Two of these carry the first segment of each prosthetic digit, one on either side, which makes 500 a year. Take the knuckle's axis as origin, x toward the palm and z along the digit. The knuckle shaft ends in a 3.17 mm square at the origin and must drive the piece without play. A pin with 2.97 mm ends sits at z = 39. A cover hooks in with tabs at x = 1.9 to 3.7, z = 12.4 to 17, and from x = 4.8 forward at z = 25.5 to 28.5.

Across the digit there is room from 5.25 mm, where a link moves, to 6.3 mm, where a shell begins. A fixed 2 mm dowel stands at (-3.6, 5.6) when the digit is upright. The digit leans back 2.5° when open and must stop 1° beyond that, then fold 90°. A bag pulls each piece with 25 N at z = 39, at 57.5° to its length.

Only 1.05 mm of width is free, so strength has to come from the material. Stainless spring steel 301, 0.91 mm thick, leaves 0.14 mm to the link.

The square hole is broached to 3.15 mm for a press fit; the pin's hole is reamed to 3.0 mm. The rest is laser-cut.

A slanting notch in the back edge clears the fixed dowel as the digit folds, and ends where the digit stands 1° past full extension. That makes the end stop without another piece. It also makes the weakest section, 7.3 mm wide: 25 × sin 57.5° × 33 = 700 N mm over 8.1 mm³ is 87 MPa, far below what 301 carries.

A slot and an open notch take the cover's tabs with 0.1 and 0.2 mm of play. The bending moment falls toward the outer pin, so a 3.8 x 13.5 mm window there takes out weight at little cost in strength.

The part in CadQuery (millimetres):

```python
"""Side plate, drawn flat: origin on the knuckle's axis, x toward the palm, y along the digit (the brief's z), z through the sheet."""

import math
import cadquery as cq

FAR = 60                                # reach of a cut that runs right out of a piece
REST = -2.5                             # lean of the first segment at full extension
FIRST = 39                              # knuckle to middle joint
GROUND_PIN = (-3.6, 5.6)                # the knuckle's fixed dowel, with the digit upright
DOWEL_D = 2
OVERRUN = 1                             # past full extension, until the side plates meet the knuckle's dowel
SQUARE_SIZE = 3.17
SQUARE_PRESS = 0.02
PLAY = 0.2                              # round a sintered piece
SHEET_T = 0.91
PLATE_R = 3.7
COVER_Z = (11.3, 30.6)
TAB_X, TAB_Z = (1.9, 3.7), (12.4, 17)
PLATE_WINDOW = ((-1.4, 2.4), (19.5, 33))
CLIP_X, CLIP_Z = 4.8, (25.5, 28.5)      # the cover's upper tabs
PIN_END_D = 3


def belt(*circles):
    """An outline wrapped round circles (u, v, radius), counter-clockwise."""
    spans = []
    for (u, v, r), (p, q, s) in zip(circles, circles[1:] + circles[:1]):
        a = math.atan2(q - v, p - u) - math.acos((r - s) / math.hypot(p - u, q - v))
        spans.append(((u + r * math.cos(a), v + r * math.sin(a)), (p + s * math.cos(a), q + s * math.sin(a))))
    wire = cq.Workplane("XY").moveTo(*spans[0][0])
    for (_, b), (c, _) in zip(spans, spans[1:] + spans[:1]):
        wire = wire.lineTo(*b).tangentArcPoint(c, relative=False)
    return wire.close()


def rounded_box(x, y, r):
    """A block through the sheet, with its upright edges rounded."""
    return (
        cq.Workplane("XY", origin=(x[0], y[0], 0))
        .box(x[1] - x[0], y[1] - y[0], SHEET_T, centered=False)
        .edges("|Z")
        .fillet(r)
    )


def swung(point, angle):
    """A side-view point, turned toward the palm side."""
    a = math.radians(angle)
    return point[0] * math.cos(a) + point[1] * math.sin(a), point[1] * math.cos(a) - point[0] * math.sin(a)


plate = belt(
    (0, 0, PLATE_R), (1.1, 0.4, 3.9), (3.5, COVER_Z[1], 2), (-0.3, FIRST + 1.6, PLATE_R - 0.3)
).extrude(SHEET_T)

square = SQUARE_SIZE - SQUARE_PRESS
plate = plate.cut(cq.Workplane("XY").rect(square, square).extrude(SHEET_T))

# the notch that stops on the knuckle's dowel
notch = belt(
    (*swung(GROUND_PIN, OVERRUN - REST), DOWEL_D / 2),
    (*swung(GROUND_PIN, -30), DOWEL_D / 2 + 2 * PLAY),
).extrude(SHEET_T)

plate = (
    plate.cut(notch)
    .cut(cq.Workplane("XY").center(0, FIRST).circle(PIN_END_D / 2).extrude(SHEET_T))
    .cut(rounded_box((TAB_X[0] - 0.1, TAB_X[1] + 0.1), (TAB_Z[0] - 0.1, TAB_Z[1] + 0.1), 0.2))
    .cut(rounded_box(*PLATE_WINDOW, 1.5))
    .cut(rounded_box((CLIP_X - PLAY, FAR), (CLIP_Z[0] - PLAY, CLIP_Z[1] + PLAY), PLAY))
)

result = plate
```
